Design the wheel of the middle reduction in a wearable knee drive. The wearer's leg also drives it backward, and torque reverses at every step.

- Ratio 17:69, module 0.7, 20° pressure angle, centres 30.1 mm apart.
- Datum is the wheel's lower face, z 0. The mating pinion's teeth span z −0.3 to 4.3.
- The shaft seat is 8.02 mm in diameter from z 0 to 6, with a 2×2×5 parallel key sunk 1.2 mm and centred at z 3.
- A swinging gear passes 0.5 mm below z 0. A fixed deck lies at z 4.5, with a recess of 7.2 mm radius round the shaft up to z 6.3.
- Peak torque is 3 N m. It runs in grease.
- 400 are needed a year.

With 69 teeth of module 0.7 the pitch radius is 24.15 mm, so 3 N m puts 124 N on a tooth. A 4 mm face fits under the deck and bends at about 124 / (4 × 0.7 × 0.42) = 105 MPa. The teeth still need a hard surface for reversing contact, so the wheel is 16MnCr5, hobbed and case-hardened to 58 HRC. A phosphate coat holds grease while the teeth run in.

The child wears this mass, so between rim and hub I leave a 1.5 mm web with six 11 mm holes. The rim keeps 2.3 mm under the tooth roots.

The 13 mm hub is 6 mm long and rises into the deck's recess, which gives the bore more length than the face would. The bore is 8 mm, a 0.02 mm press on the shaft, so the key isn't left to rattle as torque reverses. Over the keyway 1.5 mm of hub remains.

The model, in CadQuery:

```python
"""Slow wheel."""

import math
import cadquery as cq

LEAD_IN = 0.3
SECOND = (0.7, 17, 69)
BACKLASH = 0.05
SLOW_WHEEL_W = 4
HUB_D, HUB_L, WHEEL_BORE, WHEEL_WEB, WHEEL_RIM = 13, 6, 8, 1.5, 2
WHEEL_KEY = (2, 5, 1.2)


def sin(degrees):
    return math.sin(math.radians(degrees))


def cos(degrees):
    return math.cos(math.radians(degrees))


def bore(d, length, lead=LEAD_IN):
    """A bore that runs up from z = 0, with a lead-in at both ends."""
    r = d / 2
    profile = [(0, 0), (r + lead, 0), (r, lead), (r, length - lead), (r + lead, length), (0, length)]
    return cq.Workplane("XZ").polyline(profile).close().revolve(360, (0, 0), (0, 1))


def toothed(module, teeth):
    """The outline of a 20 degree involute gear, with a tooth on +X."""
    pitch, base = module * teeth / 2, module * teeth / 2 * cos(20)
    root, tip = pitch - 1.25 * module, pitch + module
    middle = (root + tip) / 2

    def involute(r):
        return math.sqrt((r / base) ** 2 - 1) - math.acos(base / r)

    def half(r):
        return math.degrees((math.pi * module / 2 - BACKLASH) / 2 / pitch + involute(pitch) - involute(r))

    def spot(r, side, n):
        angle = 360 * n / teeth + side * half(r)
        return r * cos(angle), r * sin(angle)

    outline = cq.Workplane("XY").moveTo(*spot(root, -1, 0))
    for k in range(teeth):
        outline = (
            outline.threePointArc(spot(middle, -1, k), spot(tip, -1, k))
            .threePointArc(spot(tip, 0, k), spot(tip, 1, k))
            .threePointArc(spot(middle, 1, k), spot(root, 1, k))
            .threePointArc(spot(root, 0, k + 0.5), spot(root, -1, (k + 1) % teeth))
        )
    return outline.close()


def hub_slot(key, bore):
    """How far from the axis the keyway in a hub reaches."""
    return bore / 2 - key[2] + key[0] + 0.2


def wheel_web(gear):
    """Inner radius of a wheel's rim, and the circle and diameter of its six lightening holes."""
    rim = round(gear[0] * (gear[2] / 2 - 1.25) - WHEEL_RIM)
    return rim, (rim + HUB_D / 2) / 2, 11


gear = SECOND
width = SLOW_WHEEL_W

rim, circle, hole = wheel_web(gear)
recess = cq.Workplane("XY", origin=(0, 0, WHEEL_WEB)).circle(rim).extrude(width)
hub = cq.Workplane("XY").circle(HUB_D / 2).extrude(HUB_L)
holes = cq.Workplane("XY", origin=(0, 0, -1)).polarArray(circle, 30, 360, 6).circle(hole / 2).extrude(HUB_L + 2)
keyway = cq.Workplane("XY").box(
    hub_slot(WHEEL_KEY, WHEEL_BORE), WHEEL_KEY[0], 3 * HUB_L, centered=(False, True, True)
)

result = (
    toothed(gear[0], gear[2])
    .extrude(width)
    .cut(recess)
    .union(hub)
    .cut(holes)
    .cut(bore(WHEEL_BORE, HUB_L))
    .cut(keyway)
)
```
